Welding current flows in the neck of a MIG torch, and the neck is held in an aluminium clamp on a robot. Keep the two apart, electrically, while fixing the torch so exactly that a spare one returns to the same place.

The neck is a plain 18 mm cylinder here. It has a 20 mm shoulder at the front and the barrel's plastic-faced nut at the back, 38 mm apart. A round key, 2.95 mm across and 8 long, lies half sunk in its surface and ends at the shoulder. The nut unscrews, so parts can be slid on from behind. The clamp is 30 mm long, sits midway between shoulder and nut, and closes on 24 mm with four M4 screws. Halfway along its seat, opposite the key, a 4 mm dowel stands 1.6 mm inward. The neck gets hot, and metal dust settles on everything. We need 100 a year.

Heat under constant clamping would make an ordinary plastic creep, so I turn the sleeve from phenolic laminate tube. It is closed all round, because a slit would let dust bridge neck and clamp.

The bore is 18.04 mm, for bonding on the neck, and the seat 24, which leaves a 3 mm wall. Dust makes the surface path matter more than the wall. Collars of 27 mm, 4 long, stand at both ends of the clamp; from the neck's 20 mm shoulder the way to the clamp is then 3.5 + 4 mm, about 7 with the broken edges. They also hold the torch lengthwise, with 0.1 mm of play.

A 3 mm groove, 8.5 long, in the front end of the bore takes the neck's key. Opposite it a blind 4 mm hole, 1.8 deep, takes the clamp's dowel and leaves 1.2 mm of laminate under it.

CAD program (CadQuery, mm):

```python
"""Insulating sleeve, on the neck's axis: z = 0 is the clamp's back face, and z runs forward to the neck's shoulder."""

import cadquery as cq

BRACKET_DOWEL = 4
BLOCK_L = 30
LINER_D, LINER_COLLAR_D, LINER_COLLAR = 24, 27, 4  # the insulating sleeve
INDEX_OUT = 1.6
NECK_KEY, NECK_KEY_L = 3, 8  # the neck's round key clocks the torch in the sleeve
NECK_D = 18


def insulating_sleeve():
    """Closed all round; its collars make the way from the live neck to the clamp 7 long."""
    bore, seat, collar, end = NECK_D / 2 + 0.02, LINER_D / 2, LINER_COLLAR_D / 2, BLOCK_L + LINER_COLLAR
    sleeve = (
        cq.Workplane("XY", origin=(0, 0, -LINER_COLLAR))
        .circle(collar)
        .circle(bore)
        .extrude(end + LINER_COLLAR)
        .faces("<Z or >Z")
        .edges()
        .chamfer(0.4)
    )
    waist = (
        cq.Workplane("XY", origin=(0, 0, -0.05))
        .circle(collar + 1)
        .circle(seat)
        .extrude(BLOCK_L + 0.1)
    )
    key_hole = (
        cq.Workplane("XY", origin=(NECK_D / 2, 0, end))
        .circle(NECK_KEY / 2)
        .extrude(-(NECK_KEY_L + 0.5))
    )
    depth = INDEX_OUT + 0.2
    dowel_hole = (
        cq.Workplane("YZ", origin=(depth - seat, 0, BLOCK_L / 2))
        .circle(BRACKET_DOWEL / 2)
        .extrude(-(depth + 1))
    )
    return sleeve.cut(waist).cut(key_hole).cut(dowel_hole)


result = insulating_sleeve()
```
